Inside a valve's cable plug, each live pole needs one piece that joins blade, wire terminal and lamp board. Heights z are from the plug's rim. x = 0 is the blade's middle plane, with minus x toward the plug's centre.

- Blade: 0.8 mm thick, rising to z = 9.8; it must be gripped with 2 to 4 N a side and pull out again
- Insulating carrier: closed face up to z = 1.5; above it a groove, 0.9 × 4.3 mm at the bottom and 1.15 × 4.55 mm at z = 13.4, where it opens; from z = 11.8 a 0.77 mm slot extends it to x = -4.67. The part is pushed in from above and must stay
- Wire terminal: a clamp with a 2.8 mm square window, 5.2 mm high, standing at z = 13.4, centred at x = -0.7
- Lamp board: z = 19 to 20, with a 1.6 mm solder hole at x = -4.1
- 0.6 A, 220 V
- 200,000 a year

All three connections lie in one plane, so a flat stamping from 0.8 mm brass does the whole job without joints.

Below is a fork with two legs, each 1 mm wide. Its slot is 2 mm wide and narrows to 0.65 mm at two noses near the mouth. The blade spreads each leg by 0.075 mm. With 8.6 mm from nose to root, that gives about 2.6 N a side and 170 MPa, well within hard-rolled C260. The slot ends 2 mm above the blade's tip.

Above the groove stands a tongue, 2.6 mm wide and 5.2 mm high, that fills the width of the clamp's window and takes the pressure of its screw. Beside it a 1.2 mm tag passes through the board's hole and stands out 1 mm for soldering.

A tooth that bites 0.04 mm into the groove's end and the tight slot keep the contact in the carrier, while the legs stay free to spring. Tin plating helps the soldering and keeps the contact faces clean.

The model, in build123d:

```python
"""Contact."""

from math import radians, tan
from build123d import *

DRAFT = 0.6  # of moulded walls
SLOPE = 2 * tan(radians(DRAFT))  # what a drafted width loses in a millimetre
FACE_T = 1.5
CONTACT_T, FORK_W, FORK_NOSE, FORK_ROOT, FORK_GAP, FORK_SLOT, FORK_ROOM = 0.8, 4, 3.2, 11.8, 0.65, 2, 0.15
SHOULDER_Z = 13.4
TONGUE_W = 2.6
TAG_W = 1.2
TAG_TOP = 21
TERMINAL_IN, TAG_IN = 0.7, 4.1  # from the blade toward the centre screw
CAGE_H = 5.2


def cornered(corners):
    """A flat outline from (x, y, corner radius) points."""
    with BuildSketch() as outline:
        Polygon(*[corner[:2] for corner in corners], align=None)
        for x, y, r in corners:
            if r:
                fillet(outline.vertices().sort_by_distance((x, y, 0))[0], r)
    return outline.sketch


def mirrored(right):
    """The corners of an outline that is symmetric about y, from those of its right half."""
    return right + [(-x, y, r) for x, y, r in reversed(right)]


def contact_outline(tag_top):
    """A fork that grips the blade, a tongue for the terminal's cage and a tag for the lamp board."""
    leg = [(FORK_SLOT / 2, FORK_ROOT, 0.5), (FORK_SLOT / 2, FORK_NOSE + 1.5, 0), (FORK_GAP / 2, FORK_NOSE + 0.3, 0),
           (FORK_GAP / 2, FORK_NOSE - 0.3, 0), (FORK_SLOT / 2, FACE_T, 0), (FORK_W / 2, FACE_T, 0.4), (FORK_W / 2, FORK_ROOT, 0)]
    tooth = FORK_W / 2 + FORK_ROOM + SLOPE * (SHOULDER_Z - FACE_T) / 2 + 0.04  # it bites into the groove's end
    outline = mirrored(leg[::-1])[::-1] + [(tooth, FORK_ROOT + 0.8, 0), (tooth, SHOULDER_Z, 0)]
    for x, width, top in [(-TERMINAL_IN, TONGUE_W, SHOULDER_Z + CAGE_H), (-TAG_IN, TAG_W, tag_top)]:
        outline += [(x + width / 2, SHOULDER_Z, 0), (x + width / 2, top, 0.4), (x - width / 2, top, 0.4), (x - width / 2, SHOULDER_Z, 0)]
    return outline[:-1] + [(-TAG_IN - TAG_W / 2, FORK_ROOT, 0.4)]


tag_top = TAG_TOP

with BuildPart() as contact:
    with BuildSketch(Plane.XZ):
        add(cornered(contact_outline(tag_top)))
    extrude(amount=CONTACT_T / 2, both=True)

result = contact.part
```
